Rollers hang under the arms and yokes of a wafer polisher and guide a spinning ring. One axle design serves both places. Sizes in mm, heights from the underside of the bar that carries it.
- Bar: 6 thick, 8.2 hole, with a standard M8 nut, 6.8 high, on top.
- Below the bar: a spacer, 8.1 bore and 4 long, then two bearings of 8 bore, 6 wide each, down to -16. The axle clamps their inner rings, 11.5 across, and must not touch the outer ones.
- Roller: its skirt, 19 bore, surrounds the axle's lower end and reaches at least to -21. The nut is tightened from above while the axle is held from below.
- Load with the arm blocked: up to 177 N sideways, at -15 under the arm and -21 under the yoke.
- pH 10 slurry below, bare hands above.
- 480 a year.

The axle is a headed pin that clamps bearings, spacer and bar in one stack under the nut. I turn it from 316 stainless because its head hangs in the slurry.

The shank is 8 mm, for the bearings and the M8 thread. The yoke is the worse case: 177 N × 21 mm = 3.7 N m at the bar. Even on a thread core of 6.5 mm that is about 140 MPa, under the 205 MPa of 316. The nut's pull comes on top, so its tightening torque needs a test.

The head is 11 mm across, so it presses on the 11.5 mm inner ring and stays off the outer one. It is 3 mm thick and ends at -19, inside the roller's skirt. A spanner has little room there, so a slot 1.5 mm wide and deep takes a screwdriver.

Above the nut the end narrows to 6.4 mm, which leads the nut on. It is domed, as hands pass over it.

The model, in CadQuery:

```python
"""Roller axle."""

import cadquery as cq

ARM_T = 6
AXLE_SLOT = 1.5
ROLLER_BEARING = (8, 19, 6)
ROLLER_SPACER = 4
UP = (True, True, False)

r, head, top = ROLLER_BEARING[0] / 2, -ROLLER_SPACER - 2 * ROLLER_BEARING[2], ARM_T + 11
rounding = 2.5

# M8, with a domed end
axle = (
    cq.Workplane("XZ")
    .moveTo(0, head - 3)
    .lineTo(5.5, head - 3)
    .lineTo(5.5, head)
    .lineTo(r, head)
    .lineTo(r, top - 3.8)
    .lineTo(r - 0.8, top - 3)
    .lineTo(r - 0.8, top - rounding)
    .tangentArcPoint((r - 0.8 - rounding, top), relative=False)
    .lineTo(0, top)
    .close()
    .revolve(360, (0, 0, 0), (0, 1, 0))
)

# a screwdriver holds it here
slot = cq.Workplane("XY", origin=(0, 0, head - 3)).box(12, AXLE_SLOT, AXLE_SLOT, centered=UP)

result = axle.cut(slot)
```
